A belt tensioner has a roller on an M12 bolt that can be set up and down in a slotted steel channel. This part holds the bolt from inside the channel, and a screw lifts it.

- Datum: the inner face of the channel's web, x = 0, measured inward.
- The slot is 13.5 mm wide and upright, and gives the bolt 44 mm of travel.
- The web is flat for 52 mm across. Then 6 mm bends lead into walls 64 mm apart.
- The bolt reaches 12 mm inward from the datum. A side plate closes the channel at x = 28.
- An M10 jack screw pushes up from below the bolt, with its axis at x = 6. Its lug lies 22 mm below the bolt's lowest position.
- No spanner can reach this part while the bolt is tightened.
- Load: the belts press down with 500 N, 48 mm outside the datum.
- 300 a year.

The part is a nut that cannot turn and has a flat edge to push on. A rectangle of S235 plate, 50 × 50 × 12 mm, does both. It is laser-cut with 4 mm corners and tapped M12 midway across, 20 mm above its lower edge.

At 50 mm wide it has 1 mm on each side before the channel's bends, which stop it when the bolt is tightened. They would hold a block 40 mm high only until it is 1.9 mm off the web, about one turn of the bolt: its corners would reach 30.4 mm from the bolt's axis, and the walls stand 32 mm off, so a stiff thread could spin it. The upper edge therefore lies 30 mm above the bolt, not 20; the upper corners reach 37.4 mm and catch on the walls. The lower edge, 20 mm below the bolt, clears the jack screw's lug by 2 mm in the lowest position. The long end must point up: upside down, the block would land on the lug 8 mm too early.

The 12 mm thickness matches the bolt's reach and gives almost seven turns of thread. It also puts the jack screw in the middle of the lower edge, so the 500 N goes straight into the screw. The belts press 48 + 6 = 54 mm outside the screw's axis, which adds 500 × 54 = 27 N m of tilt. The block's upper part bears this against the web. With the bolt at the top of its slot the web ends 20 mm above it, which makes 1.35 kN more pull in the bolt; from 10 mm lower down the full 30 mm bear, and it is 0.9 kN.

The model, in CadQuery:

```python
"""Jockey block."""

import cadquery as cq

PAD = 12  # thickness of the plate
JOCKEY_BLOCK = (50, 40)
JOCKEY_RISE = 10  # added on top, so that the upper corners catch on the channel's walls

width, height = JOCKEY_BLOCK
nut = (
    cq.Workplane("YZ")
    .moveTo(0, JOCKEY_RISE / 2)
    .rect(width, height + JOCKEY_RISE)
    .extrude(PAD)
    .edges("|X")
    .fillet(4)
    .cut(cq.Workplane("YZ").circle(12 / 2).extrude(PAD))
)

result = nut
```
